Two of these plates, 24 mm apart, form each bell-crank arm of a hand rivet setter. A tool has two arms, so at 10,000 tools we need 40,000 plates a year, all the same.

The datum is the pivot, with x along the long leg. Three rivets join each pair, with 4.9 mm ends: at the pivot, at x = 65 mm, and 12 mm from the pivot at 127 degrees to the long leg. Each plate takes 1.75 kN at the short leg and 1.9 kN at the pivot. The rivets must not work loose.

The plate swings flat over the body, where a raised step passes 13 mm from the pivot.

It also stores a spare nosepiece: M8 x 0.75 thread, 11 mm hexagon. The nosepiece's shank reaches up to 7.6 mm below the plate, where the body fills the first 10 mm round the pivot and links cross the outer 30 mm of the long leg.

The rivet holes set the thickness. At 2.8 mm the pivot presses on its hole with 1900 / (4.9 x 2.8) = 138 MPa, which hardened and tempered C45 bears without the hole growing.

The outline is the triangle of the three holes, widened by 7.6 mm all round. That leaves 5.1 mm of metal outside each 5 mm hole, enough for clean piercing, and stays inside the step at 13 mm. Filling the triangle, instead of joining two narrow legs, gives the plate its depth at the pivot, where bending is greatest.

The nosepiece's hole lies at x = 23.5, y = 3 mm, between the body and the links. In so thin a plate the 0.75 mm pitch gives 3.7 turns of thread; the coarse 1.25 would give 2.2.

A flat piece in this number is pierced and blanked from strip. It is tapped before hardening, then blackened. The hole is in every plate, so one press tool serves all four places.

CAD program (CadQuery, mm):

```python
"""Arm plate."""

from math import cos, radians, sin
import cadquery as cq

TENON_HOLE = 5
ARM_LEG = 65
ARM_CRANK = 12
ARM_BEND = 127
ARM_R = 7.6
ARM_T = 2.8
STORE_AT = (23.5, 3)
NOSE_THREAD = 8


def polar(radius, angle):
    return radius * cos(radians(angle)), radius * sin(radians(angle))


ARM_HOLES = [(0, 0), (ARM_LEG, 0), polar(ARM_CRANK, ARM_BEND)]

plate = (
    cq.Workplane("XY")
    .polyline(ARM_HOLES)
    .close()
    .offset2D(ARM_R)
    .extrude(ARM_T)
    .faces(">Z")
    .workplane(origin=(0, 0, 0))
    .pushPoints(ARM_HOLES)
    .hole(TENON_HOLE)
    .pushPoints([STORE_AT])
    .hole(NOSE_THREAD)  # M8 x 0.75, for a spare nosepiece
)

result = plate
```
